One thumb, often gloved, sets the opening of this pipe wrench by turning the nut you are to design. Turning it slides the jaw's shank; it also passes the whole jaw pull, up to 39 kN, into the housing.

The shank is flat, 16 mm thick, with thread on its two narrow edges only: right hand, single start, pitch 5.5, crests on 31 mm, roots on 26.5, flanks 50° included, crests 1.6 mm wide.

From the housing to the lugs behind, there is 28.6 mm along the shank and 22 mm of radius. The housing is 36 mm thick, and the gap is open above and at both sides. Its two cheeks start 8.75 mm either side of centre. The nut's front face rolls on them, touching from 12.5 mm below the axis at rest up to 3.8 mm when rocked fully on.

Expect mud and little oil. We need 20,000 a year.

The nut is a plain round part, so it is turned from C45 bar, threaded, hardened, then phosphated and oiled.

At 42 mm across it stands 3 mm proud of each side of the housing, enough for a thumb. Two bands, to be knurled on the lathe, lie either side of a shallow cove.

The length is 26 mm, which leaves 2.6 mm of end play. Between the countersinks there are about four turns, and each meets both edges of the shank. That makes some eight contacts of 16 × 2 mm, so 39 kN gives roughly 150 MPa on the flanks.

For mud, the thread has 0.25 mm of radial play and about half a millimetre along the axis. Both ends are countersunk to 32 mm, just past the thread's roots, so the shank starts easily. The front face keeps a flat ring from there out to 40 mm, and this is what rolls on the cheeks.

The model, in FreeCAD:

```python
"""Adjusting nut."""

import FreeCAD as App
import Part
from FreeCAD import Vector
from math import radians, sqrt, tan

THREAD_D, PITCH, THREAD_DEPTH, THREAD_ANGLE = 31, 5.5, 2.25, 50
THREAD_X = -5  # the shank's groove begins here, from the nut's front face at z = 0; the nut's own lies half a pitch off, so its ridges fill the shank's groove
NUT_ROOT_W = 1.85
THREAD_PLAY = 0.25
ROOT_D = THREAD_D - 2 * THREAD_DEPTH
NUT_D, NUT_L, NUT_CHAMFER = 42, 26, 1
NUT_BORE = ROOT_D + 2 * THREAD_PLAY
SINK_W, SINK_DEPTH = 2.5, 1.5  # countersink at both ends, to below the thread's root
COVE_R, COVE_DEPTH = 5, 0.7


def thread_groove(r_floor, r_open, floor_w, start, stop):
    """A groove about Z, in whole turns from start to stop: floor_w wide at r_floor, widening toward r_open."""
    open_w = floor_w + 2 * abs(r_open - r_floor) * tan(radians(THREAD_ANGLE / 2))
    profile = Part.makePolygon([
        Vector(r_floor, 0, -floor_w / 2),
        Vector(r_open, 0, -open_w / 2),
        Vector(r_open, 0, open_w / 2),
        Vector(r_floor, 0, floor_w / 2),
        Vector(r_floor, 0, -floor_w / 2),
    ])
    turns = int((stop - start) / PITCH) + 1
    helix = Part.Wire(Part.makeLongHelix(PITCH, turns * PITCH, r_floor, 0).Edges)
    return helix.makePipeShell([profile], True, True).translated(Vector(0, 0, start))


groove = thread_groove(THREAD_D / 2 + THREAD_PLAY, NUT_BORE / 2 - 0.3, NUT_ROOT_W, THREAD_X - PITCH / 2, NUT_L + PITCH / 2)

bore_r, nut_r = NUT_BORE / 2, NUT_D / 2
cove_h = sqrt(COVE_R**2 - (COVE_R - COVE_DEPTH) ** 2)  # half the cove's width at the rim
cove_start = Vector(nut_r, 0, NUT_L / 2 - cove_h)
cove_end = Vector(nut_r, 0, NUT_L / 2 + cove_h)
cove = Part.Arc(cove_start, Vector(nut_r - COVE_DEPTH, 0, NUT_L / 2), cove_end).toShape()
outline = Part.makePolygon([
    cove_end,
    Vector(nut_r, 0, NUT_L - NUT_CHAMFER),
    Vector(nut_r - NUT_CHAMFER, 0, NUT_L),
    Vector(bore_r + SINK_W, 0, NUT_L),
    Vector(bore_r, 0, NUT_L - SINK_DEPTH),
    Vector(bore_r, 0, SINK_DEPTH),
    Vector(bore_r + SINK_W, 0, 0),
    Vector(nut_r - NUT_CHAMFER, 0, 0),
    Vector(nut_r, 0, NUT_CHAMFER),
    cove_start,
])
section = Part.Face(Part.Wire([cove] + outline.Edges))
blank = section.revolve(Vector(0, 0, 0), Vector(0, 0, 1), 360)
blank = blank.rotated(Vector(0, 0, 0), Vector(0, 0, 1), 90)  # keeps its seam clear of the joints between the groove's turns
nut = blank.cut(groove)

result = nut
Part.show(result)
```
